We cut a battery hatch in the top of a drone's thin plastic body, and the long edges of the opening are now floppy. I need a member along each edge that stiffens it and gives the hatch a ledge to land on.

Take y aft from the spinner tip, x from the centre plane, z up. The cut edge rises in a straight line from z 160 at y 102 to z 169 at y 252. At that edge the shell's inner face lies about 59 mm out at y 112 and 80 mm out at y 255, bowed between. A frame's front face stands at y 255. A battery 92 mm wide must pass down between the two members. The load is a hand pressing on the hatch. Two per aircraft, 600 a year.

Because the cut edge is straight in side view, the member can be flat: a curved strip of 3 mm plywood, laser-cut. Its outer edge follows the shell's inner face with 0.1 mm for glue at the top. The shell widens downward and the strip's edge is square, so the gap opens to between 0.5 and 0.7 mm at the underside; bond it with thickened epoxy, which fills that. The strip's top lies flush with the cut edge, so the hatch lands on shell and wood together.

It is 6 mm wide. At the front, where the body is narrowest, that leaves about 105 mm between the pair for the 92 mm battery. The strip runs from y 112 and stops just short of the frame at y 255.

A flat strip with square edges has no hand. The same cutting, turned over, serves the other side.

The part in CadQuery (millimetres):

```python
"""Battery sill, drawn flat: x from the aircraft's centre plane, y along the strip from its front end (y 112 in the aircraft), z from the middle of the plywood."""

import math
import cadquery as cq

BOND = 0.1
PLY = 3
HULL_WALL = 0.75
HULL_DRAFT = 1.5
NOSE_Y = 32
HULL = [  # y, half width, belly, back, fullness of the section (2 is an ellipse)
    (14, 15, 118, 148, 2), (NOSE_Y, 29, 104, 162, 2), (70, 48, 82, 185, 2.3), (130, 66, 65, 205, 2.85),
    (210, 79, 61, 216, 3.1), (320, 83, 63, 219, 3.1), (430, 82, 66, 217, 3.1), (540, 74, 72, 211, 3.05),
    (660, 58, 87, 201, 2.8), (780, 40, 108, 191, 2.4), (900, 28, 124, 185, 2.1), (1010, 19, 133, 178, 2),
    (1124, 10, 141, 165, 2)]
HATCHES = {  # side: 1 on top, -1 below; outline in y, z
    "battery": (1, [(62, 240), (102, 160), (252, 169), (252, 240)]),
    "avionics": (1, [(325, 240), (345, 199), (505, 187), (505, 240)]),
    "radio": (1, [(552, 240), (570, 190), (690, 179), (690, 240)]),
    "camera": (-1, [(345, 40), (345, 86), (505, 90), (505, 40)])}
SILLS = {"battery": (112, 255 - BOND, 6), "avionics": (255, 570, 8), "radio": (556, 693 - BOND, 6), "camera": (255, 560, 8)}  # from y, to y, width


def hull_lines():
    ys = [row[0] for row in HULL]
    return [cq.Edge.makeSpline([cq.Vector(*point) for point in points], parameters=ys)
            for points in ([row[1:4] for row in HULL], [(row[4], row[0], 0) for row in HULL])]


def hull_row(y, inset=0.0):
    """Half width, belly, back and fullness at y, inset under the outer skin."""
    sizes, fullness = hull_lines()
    width, belly, back = sizes.positionAt(y, mode="parameter").toTuple()
    slopes = sizes.positionAt(y + 0.5, mode="parameter") - sizes.positionAt(y - 0.5, mode="parameter")
    a, b, c = (inset * math.hypot(1, slope) for slope in slopes.toTuple())
    return width - a, belly + b, back - c, max(fullness.positionAt(y, mode="parameter").x, 2)


def hull_x(y, z, inset):
    """Half width of the pod at that height."""
    width, belly, back, n = hull_row(y, inset)
    high, x = (back - belly) / 2, 0
    for _ in range(6):
        x = width * (1 - abs((z - belly - high) / (high - math.tan(math.radians(HULL_DRAFT)) * x)) ** n) ** (1 / n)
    return x


def hatch_sill(outline, y):
    """Height of the fuselage's cut edge under a hatch."""
    (y1, z1), (y2, z2) = outline[1:3]
    return z1 + (z2 - z1) * (y - y1) / (y2 - y1)


def sill_edge(name, y):
    """Half width of the pod over a sill's outer edge."""
    side, outline = HATCHES[name]
    return min(hull_x(y, hatch_sill(outline, y) - side * down, HULL_WALL + BOND) for down in (0, PLY))


name = "battery"

y0, y1, width = SILLS[name]
side, outline = HATCHES[name]
run = math.cos(math.atan(hatch_sill(outline, y0 + 1) - hatch_sill(outline, y0)))
ys = [y0 + (y1 - y0 - 0.2) * k / 10 for k in range(11)]
a, b = ([(sill_edge(name, y) - inward, (y - y0) / run) for y in ys] for inward in (0, width))

longeron = (
    cq.Workplane("XY")
    .spline(a)
    .lineTo(*b[-1])
    .spline(b[-2::-1], includeCurrent=True)
    .close()
    .extrude(PLY / 2, both=True)
)

result = longeron
```
